The electronics box at the back of a desktop printer needs a roof, which also carries a drag chain lying on its side. Positions count from the rear face of the machine's back panel, on its centreline, at the height of three studs.

- The M3 studs stand out of the panel at x = -100, 0 and 100 mm.
- The chain's fixed run lies 44.5 mm behind the panel, with its underside 9 mm above the studs.
- The chain's end bracket has an upright sole 54 mm behind the panel, facing rearwards, with M3 holes at x = -1 and 9, 20.5 mm above the studs.
- Leads rise from the box at x = 42, 41 mm behind the panel, through a grommet for a 16 mm hole. They must go in with their plugs on.
- The box is 270 mm wide and 51.5 mm deep; its walls end 7.2 mm above the studs.
- A hand may lean on the rear edge with 20 N.
- Quantity: 100 a year.

Roof, wall fixing and chain anchor can come from one blank, so I laser-cut and fold 1.5 mm steel and powder coat it.

The roof is 270 mm wide and lies just above the box's walls. A 14 mm lip folds down along the panel and takes the three studs. With 20 N on the rear edge, 52.5 mm out, the 264 mm wide lip bend sees 20 x 52.5 / 99 = 11 MPa, so no rib is needed.

At the rear, a tab 22 mm wide and 20 mm high folds up against the chain bracket's sole and takes its two M3 screws.

The grommet's 16 mm hole opens to the rear edge by an 11 mm slot. With the grommet's ring cut through at the slot, leads are laid in sideways, plugs and all, and the shelf can come off without unwiring them.

The part in CadQuery (millimetres):

```python
"""Chain shelf. The box's roof. The X chain lies on it and ends on its tab; the leads are laid into the grommet's hole by a slot.
The layout's sizes are the machine's own; the part's origin is on the panel's rear face and centreline, level with the roof's top, 9 mm above the studs."""

import math
import cadquery as cq

X, Y, Z = cq.Vector(1, 0, 0), cq.Vector(0, 1, 0), cq.Vector(0, 0, 1)
CLEARANCE = {2: 2.4, 2.5: 2.9, 3: 3.4, 4: 4.5, 5: 5.5, 6: 6.6}
CHAIN_W = 23
CHAIN_FLOOR = 9.5
CHAIN_HOLES = (9, 19)
GROMMET_LARGE = 16
LOOM_SLOT = 11
SHEET = 1.5
PANEL_T = 2
PANEL_Y = 360
PANEL_BACK = PANEL_Y + PANEL_T
BOX_W = 270
SHELF_TOP, SHELF_LIP, SHELF_STUDS, SHELF_STUD_Z = 351, 14, (-100, 0, 100), 342
SHELF_CABLE = cq.Vector(42, 403, SHELF_TOP)
CARRIAGE_X = -50
CARRIAGE_Y = (315, 353)
BAR_Y = (CARRIAGE_Y[0], 340)
X_CHAIN_SPAN, X_CHAIN_REACH = 57, -40  # between its runs, and from its first pivot to its last


def flange(root, out, up, width, height, t):
    """A flange folded at an inner radius of one thickness. root: the middle of the bend's start, on the outer face; height counts from that face."""
    s = math.sqrt(0.5)
    return (
        cq.Workplane(cq.Plane(root, out, out.cross(up)))
        .moveTo(0, 0)
        .threePointArc((2 * t * s, 2 * t * (1 - s)), (2 * t, 2 * t))
        .lineTo(2 * t, height)
        .lineTo(t, height)
        .lineTo(t, 2 * t)
        .threePointArc((t * s, t * (2 - s)), (0, t))
        .close()
        .extrude(width / 2, both=True)
    )


def mid(limits):
    return sum(limits) / 2


X_CHAIN_FIXED = [
    cq.Vector(CARRIAGE_X - X_CHAIN_REACH + x, BAR_Y[1] + X_CHAIN_SPAN + 2 * CHAIN_FLOOR, SHELF_TOP + CHAIN_W / 2)
    for x in CHAIN_HOLES
]
CHAIN_SHELF = cq.Vector(0, PANEL_BACK, SHELF_TOP)

near, far, tab_x = PANEL_BACK + 2 * SHEET, X_CHAIN_FIXED[0].y - SHEET, mid([p.x for p in X_CHAIN_FIXED])

roof = cq.Workplane("XY", origin=(0, near, SHELF_TOP - SHEET)).box(BOX_W, far - near, SHEET, centered=(True, False, False))
lip = flange(cq.Vector(0, near, SHELF_TOP), -Y, -Z, BOX_W - 4 * SHEET, SHELF_LIP, SHEET)
tab = flange(cq.Vector(tab_x, far, SHELF_TOP - SHEET), Y, Z, 22, 20, SHEET)

loom_slot = (
    cq.Workplane("XY", origin=(SHELF_CABLE.x, SHELF_CABLE.y, SHELF_TOP - SHEET))
    .box(LOOM_SLOT, far - SHELF_CABLE.y, SHEET, centered=(True, False, False))
)
grommet_hole = cq.Workplane("XY", origin=SHELF_CABLE.toTuple()).circle(GROMMET_LARGE / 2).extrude(-SHEET)
stud_holes = (
    cq.Workplane("XZ", origin=(0, PANEL_BACK, 0))
    .pushPoints([(x, SHELF_STUD_Z) for x in SHELF_STUDS])
    .circle(CLEARANCE[3] / 2)
    .extrude(-SHEET)
)
chain_holes = (
    cq.Workplane("XZ", origin=(0, X_CHAIN_FIXED[0].y, 0))
    .pushPoints([(p.x, p.z) for p in X_CHAIN_FIXED])
    .circle(CLEARANCE[3] / 2)
    .extrude(-SHEET)
)

shelf = (
    roof.union(lip)
    .union(tab)
    .cut(loom_slot)
    .cut(grommet_hole)
    .cut(stud_holes)
    .cut(chain_holes)
)

result = shelf.translate(-CHAIN_SHELF)
```
